The power transistors on a joint's drive board need a path for their heat to the metal plate below, at no more than 2.5 K/W. A spinning brake star is in the way.

Take the plate's top as z = 0 and x outward along a radius, from the circle of the star's tips. The star fills x below 0 between z = 2 and 3.5. The board's underside is at z = 12. The transistors' patch there is 9 mm along x and 34 mm across, centred on x = -11. A gap pad of that size, 1.5 mm thick and 5 W/m K, goes between and wants about a quarter squeeze.

The plate is 5 mm thick and has two M3 threads at x = 8.3, 12 mm each side of the radius. In the smaller of the two joint sizes that need it, the tips run at 38 mm radius and the housing wall is at 53.9 mm. Three per robot, 15,000 a year.

The heat must go up and over the star, so the part has one stepped section along its whole width. That suits an extrusion: 6063 conducts well, and each piece is sawn off at 34 mm and drilled.

The foot, 3.5 mm thick, stands outside the star and ends at x = 12, where its corners still clear the smaller housing by 1 mm. A 3 mm upright starts 1.5 mm beyond the star's tips. From it a 3 mm arm reaches inward, 1 mm above the star. Its end thickens to a 9 mm wide face at z = 10.9, which squeezes the pad to 1.1 mm.

The pad takes 0.0011 / (5 x 0.034 x 0.009) = 0.7 K/W, and arm and upright about as much again. With the contacts I expect about 2 K/W, to be measured. Two 3.4 mm holes take the M3 screws.

The part in CadQuery (millimetres):

```python
"""Heat bridge. Takes the MOSFETs' heat to the end shield and the casting, 2 K a watt with its pad."""

import cadquery as cq

CLEARANCE = {3: 3.4, 4: 4.5, 5: 5.5, 6: 6.6, 8: 8.5}
STAR_Z = 2
STAR = 1.5
BOARD_POST = 12
HEAT_BRIDGE, HEAT_FOOT, HEAT_SCREW, HEAT_PAD, HEAT_PAD_AT, HEAT_PAD_GAP = 34, 3.5, (8.3, 12), (9, 1.5), -11, 1.1  # along the radius from the star's tips

HEAT_SCREWS = [(HEAT_SCREW[0], side * HEAT_SCREW[1]) for side in (-1, 1)]


def heat_bridge_outline():
    """A foot outside the brake star, an arm over it, and a face under the power stage."""
    near, far, top, under, over = HEAT_PAD_AT + HEAT_PAD[0] / 2, HEAT_PAD_AT - HEAT_PAD[0] / 2, BOARD_POST - HEAT_PAD_GAP, STAR_Z + STAR + 1, 7.5
    return [(1.5, 0), (12, 0), (12, HEAT_FOOT), (4.5, HEAT_FOOT), (4.5, over), (near, over), (near, top), (far, top), (far, under), (1.5, under)]


screw_holes = cq.Workplane("XY").pushPoints(HEAT_SCREWS).circle(CLEARANCE[3] / 2).extrude(HEAT_FOOT)

bridge = (
    cq.Workplane("XZ")
    .polyline(heat_bridge_outline())
    .close()
    .extrude(HEAT_BRIDGE / 2, both=True)
    .cut(screw_holes)
)

result = bridge
```
